- Lowest plate of a quadcopter: it clamps four arm roots from below and carries the payload.
- Datum: craft centre, x across, y lengthwise.
- Arms: 23 mm wide, 8 mm thick, 34 degrees from the x axis, clamped from above by a second 3 mm plate. Each pair meets on x = 0, at y = ±45.
- Eight M4 bolts pass through at (±37.7, ±70.6) and (±12.0, ±53.2).
- Four board screws sit above the plate on a 30.5 mm square round the centre. A 2 mm key must reach them from below.
- Payload: 7 kg in two 20 mm straps, any shape; allow 140 N in a sharp pull-up.
- Each arm lifts with up to 52 N, 244 mm from its outer bolt.
- Above the plate, between the arms, 6.3 mm is free below the screw heads.
- Dry outdoor use, -20 to +40 °C; 2,000 a year.

The plate has to hold arm roots at both ends and a load in the middle, all in one plane. A flat 3 mm sheet of phenolic laminate does that, routed without tooling.

The end edges follow the outer edges of the arms, so the roots are backed over their full width. Between the arms the plate narrows to 72 mm. Four slots, 3.5 by 22 mm, stand at (±27, ±18) and take the 20 mm straps.

The worst section runs through two slots and two key holes, and 72 − 7 − 8.4 = 56.6 mm is left. Each strap pulls 70 N, 35 mm from the inner bolts, which gives 70 × 35 / (56.6 × 3² / 6) = 29 MPa. In the same pull-up the two arms at each end lift 104 N, 207 mm from the centre. This plate and the one above the arms, 11 mm apart between their middles, take that as a couple, so this one is pulled lengthwise with at most 104 × 207 / 11 = 1957 N. That adds 1957 / (56.6 × 3) = 11.5 MPa and makes 40 MPa in all. The laminate bears about 100 MPa.

The bolt holes are 4.2 mm. The holes under the board screws are 4.2 mm too, enough for the key but too small for a screw to drop through.

CAD program (CadQuery, mm):

```python
"""Base plate."""

import math
import cadquery as cq

MOTOR_X, MOTOR_Y = 240, 207
ARM_ANGLE = 34  # from the cross axis
PLATE_T = 3
ARM_COS, ARM_SIN = math.cos(math.radians(ARM_ANGLE)), math.sin(math.radians(ARM_ANGLE))
ROTORS = {"front left": (1, -1, -1, 79), "front right": (-1, -1, 1, 101), "rear right": (-1, 1, -1, 19), "rear left": (1, 1, 1, 161)}
M4_CLEAR = 4.2
ARM_BOLTS = (244, 275)  # from the motor's axis
BASE_OUTLINE = [(8, 64, 10), (38, 85, 6), (46, 77, 6), (46, 58, 8), (36, 40, 12),  # the rear half
                (36, -38, 12), (65, -74, 1.5), (58, -83, 3), (46, -77, 6), (38, -85, 6), (8, -64, 10)]
STRAP_X, STRAP_Y, STRAP_SLOT = 27, 18, (3.5, 22)  # two 20 mm straps hold the payload
STACK_ACCESS_D = M4_CLEAR  # a 2 mm key reaches the stack screws through the base plate
STACK = 30.5  # the standard board pattern, M3


def square(side, y=0):
    return [(sx * side / 2, y + sy * side / 2) for sx in (1, -1) for sy in (1, -1)]


def both_sides(half):
    return half + [(-x, *rest) for x, *rest in half[::-1] if x]


def prism(points, height):
    """Extrudes a polygon of (x, y, corner radius) upward."""
    body = cq.Workplane("XY").polyline([p[:2] for p in points]).close().extrude(height)
    for x, y, radius in points:
        corner = cq.selectors.NearestToPointSelector((x, y, height / 2))
        body = body.edges("|Z").edges(corner).fillet(radius)
    return body


def on_arm(sx, sy, along, across=0):
    """The place so far from a motor's axis toward the root, and so far across toward the craft's waist."""
    return sx * (MOTOR_X - along * ARM_COS + across * ARM_SIN), sy * (MOTOR_Y - along * ARM_SIN - across * ARM_COS)


BOLTS = [on_arm(sx, sy, along) for sx, sy, *_ in ROTORS.values() for along in ARM_BOLTS]

strap_slots = (
    cq.Workplane("XY")
    .rarray(2 * STRAP_X, 2 * STRAP_Y, 2, 2)
    .box(*STRAP_SLOT, PLATE_T, centered=(True, True, False))
    .edges("|Z")
    .fillet(1.5)
)
bolt_holes = cq.Workplane("XY").pushPoints(BOLTS).circle(M4_CLEAR / 2).extrude(PLATE_T)
stack_holes = cq.Workplane("XY").pushPoints(square(STACK)).circle(STACK_ACCESS_D / 2).extrude(PLATE_T)

result = prism(both_sides(BASE_OUTLINE), PLATE_T).cut(strap_slots).cut(bolt_holes).cut(stack_holes)
```
